Users hold a shaker's hot tube block by this outer shell. Datum: centre of the metal core's foot. The core is 101 x 73 x 29.5 mm with 4 mm corners and may be at 100 °C. It has 24 wells of 11.2 mm, six at 17.5 mm pitch across and four at 19.6 mm deep, their edges broken by 0.2 mm. At (0, ±19.6) its top has 7 mm sockets 8.2 mm deep, with a hole for a 2.9 x 9.5 mm tapping screw from below, whose head bears under the socket's 2 mm floor. The platform's skirt ends at z 10 around the core. Capped tubes reach z 43, and fingers need 10 mm of them. Magnets and weight resist lifting with up to 77 N; pressing tubes home brings 50 N down. A press-on lid must stay on the shell. Spills should run into the wells rather than under the shell. 2,000 yearly.

At 100 °C ABS would soften, so the shell is PBT with 30 % glass, injection moulded with about 2 mm walls and 1° of draft, but 0.55° inside the part above the step and 0.7° on the bosses.

It starts 0.5 mm above the skirt and ends at z 32, leaving 11 mm of tube for the fingers. The lower part, 110 x 84 mm, stands off the core by 2.3 mm or more, and that air keeps the grip cooler. Above a step it narrows to 105.5 x 79.5 mm for the lid, which small pips 0.2 mm proud hold.

The shell still gets hot enough to burn. With 9 to 13 W/m²K through the air gap and about 10 from the shell to a room at 25 °C, the grip reaches 60 to 67 °C, and the top, which lies on the metal, over 90 °C. So a light hot-surface symbol (IEC 60417-5041), 8 mm high, is lasered into both long sides of the lower part, centred 6 mm above its rim, where neither tubes nor lid hide it. The shell fits the core either way round, and with two symbols one always faces the user. The black PBT is a laser-markable grade, so that the mark comes out light. A hot block is to be lifted with gloves.

The 2.5 mm top rests on the core, so pressing tubes home loads metal. Its holes are 11.6 mm at the core, exactly the width of the wells' broken edge, so no ledge keeps a spill. They widen to 12.6 mm at the top as a lead-in.

Two bosses, 6 mm across and 8 mm long, reach into the core's sockets and take the screws. Lifting puts 39 N on each, over about 7 mm of thread.

The part in FreeCAD (millimetres):

```python
"""Block shroud. z = 0 is its lower rim, 10.5 mm above the core's foot; CONTACT_Z and SHROUD_Z are the heights of foot and rim in the machine."""

import math

import FreeCAD as App
import Part
from FreeCAD import Vector

WELL_PITCH = (17.5, 19.6)
WELL_COUNT = (6, 4)
WELL_D = 11.2
WELL_BREAK = 0.2  # the core's chamfer meets the shroud's hole, which has the lead-in; no ledge keeps a spill
CONTACT_Z = 135.5
CORE = (101, 73, 29.5)
SHROUD_Z, SHROUD_LOW, SHROUD_TOP, SHROUD_STEP, SHROUD_H, SHROUD_WALL = 146, (110, 84), (105.5, 79.5), 13, 21.5, 2
SHROUD_SCREWS = [(0, j * WELL_PITCH[1]) for j in (-1, 1)]
SHROUD_BOSS = 8


def outline(size, radius, z):
    """The wire of a rounded rectangle at z."""
    x, y = size[0] / 2 - radius, size[1] / 2 - radius
    corners = [(x, y), (-x, y), (-x, -y), (x, -y)]
    arcs = [
        Part.makeCircle(radius, Vector(cx, cy, z), Vector(0, 0, 1), 90 * i, 90 * (i + 1))
        for i, (cx, cy) in enumerate(corners)
    ]
    edges = []
    for i, arc in enumerate(arcs):
        following = arcs[(i + 1) % 4]
        edges += [arc, Part.makeLine(arc.Vertexes[-1].Point, following.Vertexes[0].Point)]
    return Part.Wire(edges)


def pad(size, radius, z, height, taper):
    """A rounded rectangle at z, drawn up with draft."""
    inset = height * math.tan(math.radians(taper))
    top = outline(grown(size, -inset), radius - inset, z + height)
    return Part.makeLoft([outline(size, radius, z), top], True, True)


def round_top(shape, z, radius):
    """Fillet the edges that lie at height z."""
    return shape.makeFillet(radius, [e for e in shape.Edges if abs(e.CenterOfMass.z - z) < 0.01])


def grown(size, by):
    return size[0] + 2 * by, size[1] + 2 * by


def grid(at, pitch, count=(2, 2)):
    return [
        (at[0] + (i - (count[0] - 1) / 2) * pitch[0], at[1] + (j - (count[1] - 1) / 2) * pitch[1])
        for i in range(count[0])
        for j in range(count[1])
    ]


WELLS = grid((0, 0), WELL_PITCH, WELL_COUNT)


def make_block_shroud():
    under, r = CONTACT_Z + CORE[2] - SHROUD_Z, WELL_D / 2 + WELL_BREAK
    # after moulding, a hot-surface symbol 8 high is lasered into both long sides of the lower part, centred at x = 0, z = 6; it is not drawn
    low = round_top(pad(SHROUD_LOW, 7, 0, SHROUD_STEP, 1), SHROUD_STEP, 0.8)
    top = round_top(pad(SHROUD_TOP, 5.5, SHROUD_STEP, SHROUD_H - SHROUD_STEP, 1), SHROUD_H, 1.2)
    shroud = low.fuse(top).removeSplitter()
    shroud = shroud.cut(pad(grown(SHROUD_LOW, -SHROUD_WALL), 5, 0, SHROUD_STEP - SHROUD_WALL, 1))
    shroud = shroud.cut(pad(grown(SHROUD_TOP, -SHROUD_WALL + 0.2), 3.7, 0, under, 0.55))

    well = Part.makeCylinder(r, 2).fuse(Part.makeCone(r, r + 0.5, 0.5, Vector(0, 0, 2)))
    shroud = shroud.cut([well.translated(Vector(x, y, under)) for x, y in WELLS])

    boss = Part.makeCone(3, 3.1, SHROUD_BOSS).cut(Part.makeCylinder(1.2, SHROUD_BOSS))
    added = [boss.translated(Vector(x, y, under - SHROUD_BOSS)) for x, y in SHROUD_SCREWS]

    # pips that hold a lid
    z = SHROUD_STEP + 2.5
    for x, y in grid((0, 0), (SHROUD_TOP[0] - 1.6, 36)):
        added.append(Part.makeCylinder(0.95, 2, Vector(x, y - 1, z), Vector(0, 1, 0)))
    for x, y in grid((0, 0), (52, SHROUD_TOP[1] - 1.6)):
        added.append(Part.makeCylinder(0.95, 7, Vector(x - 3.5, y, z), Vector(1, 0, 0)))
    return shroud.multiFuse(added).removeSplitter()


result = make_block_shroud()
Part.show(result)
```
